- Joins a soft air hose to a table unit. A patient plugs it in and out with one hand, and it must not come off under pressure.
- Datum: the port's face; depths count inward.
- Port: bore 7.7 mm to 11.7 deep, then 7.0 mm from 12.7 to 17.5 deep.
- Two opposite slots, 10.4 mm across and 3.0 mm wide, lead to windows that allow a quarter turn clockwise. The windows reach from 8.65 to 11.2 deep; a ridge near their end comes down to 8.9.
- Seal: a bought O-ring, 4.5 x 1.5 mm, in the 7.0 mm bore.
- Hose: 4 mm bore, 6.5 mm outside, silicone.
- Air -80 to 150 kPa: up to 5.8 N outward.
- 30,000 a year.

Two lugs, 2.4 mm wide, reach 4.9 mm from the axis and lie 9 to 11 mm deep. They clear the ridge by 0.1 mm when pushed home. Pressure then moves them out by 0.35 mm, behind the ridge, so the connector cannot turn back until it is pushed in. Suction pulls inward with up to 3.1 N and can bring the lugs clear of the ridge again; then only the O-ring's friction keeps the connector from turning back.

The 6.8 mm nose has a groove 4.6 mm across. That leaves (7.0 - 4.6)/2 = 1.2 mm for a 1.5 mm ring, a squeeze of a fifth. The larger 7.5 mm shank guides the connector, so the ring does not have to.

Three ribs of 12.5 mm give the fingers a grip. A 9 mm barb with two ridges of 5.1 mm stretches the hose's 4 mm bore. The air passage is 2.4 mm at both ends.

Acetal slides in the port with little wear on the lugs. The mould parts along the axis through both lugs, and two slides form the passage.

CAD program (CadQuery, mm):

```python
"""Hose connector."""

import math
import cadquery as cq

PIN_DRAFT = 0.6
BARB_TIP = 4.1
BARB_BORE = 2.2
SHANK_D = 7.5
SHANK_L = 11.3
NOSE_D = 6.8
NOSE_L = 17
BAYONET, BAYONET_DEEP = (2.4, 2, 4.9), 9  # a lug's width, thickness and reach
O_RING_GROOVE = (4.6, 2.1, 13.5)
GRIP_D, GRIP_L, GRIP_RIBS, GRIP_RIB, GRIP_CORE = 12.5, 11, 3, 2.8, 8.5
GRIP_BARB = (4.4, 5.1, 9)  # neck, both ridges, length


def turned(profile):
    """A solid of revolution about Z from (radius, place along the axis) corners."""
    return cq.Workplane("XZ").polyline(profile).close().revolve(360, (0, 0), (0, 1))


def post(d, z0, z1, angle):
    """A round boss or core pin, d across at z0 and narrowing toward z1."""
    return turned([(0, z0), (d / 2, z0), (d / 2 - abs(z1 - z0) * math.tan(math.radians(angle)), z1), (0, z1)])


def connector_cores():
    """The passage through the connector, from its nose and from its barb."""
    return [post(BARB_BORE + 0.2, end, 0, PIN_DRAFT) for end in (-NOSE_L, GRIP_L + GRIP_BARB[2])]


# It is pushed home and given a quarter turn. The O-ring's friction keeps it there, and pressure draws its lugs in behind their ridges
groove_d, groove_l, groove_deep = O_RING_GROOVE
neck_d, ridge_d, barb_l = GRIP_BARB
width, thick, reach = BAYONET
nose, rim, core, step = NOSE_D / 2, GRIP_D / 2, GRIP_CORE / 2, (GRIP_L - GRIP_RIB) / (GRIP_RIBS - 1)
plug = [(0, -NOSE_L), (nose - 0.5, -NOSE_L), (nose, 0.5 - NOSE_L), (nose, -groove_deep - groove_l), (groove_d / 2, -groove_deep - groove_l),
        (groove_d / 2, -groove_deep), (nose, -groove_deep), (nose, -SHANK_L - 0.5), (SHANK_D / 2, -SHANK_L), (SHANK_D / 2, 0)]
rib = [(core, 0), (rim - 0.6, 0.1), (rim, 0.7), (rim, GRIP_RIB - 0.7), (rim - 0.6, GRIP_RIB - 0.1), (core, GRIP_RIB)]
ridges = [(neck_d / 2, 0), (neck_d / 2, barb_l - 6.7), (ridge_d / 2, barb_l - 6.5), (neck_d / 2, barb_l - 3.8), (neck_d / 2, barb_l - 3.2),
          (ridge_d / 2, barb_l - 3), (BARB_TIP / 2, barb_l), (0, barb_l)]

body = turned([*plug, *[(r, z + k * step) for k in range(GRIP_RIBS) for r, z in rib], *[(r, z + GRIP_L) for r, z in ridges]])
lug_plane = cq.Workplane("XY").workplane(offset=-BAYONET_DEEP)
lugs = lug_plane.circle(reach).extrude(-thick).intersect(lug_plane.rect(width, 3 * reach).extrude(-thick))

result = body.union(lugs)
for pin in connector_cores():
    result = result.cut(pin)
```
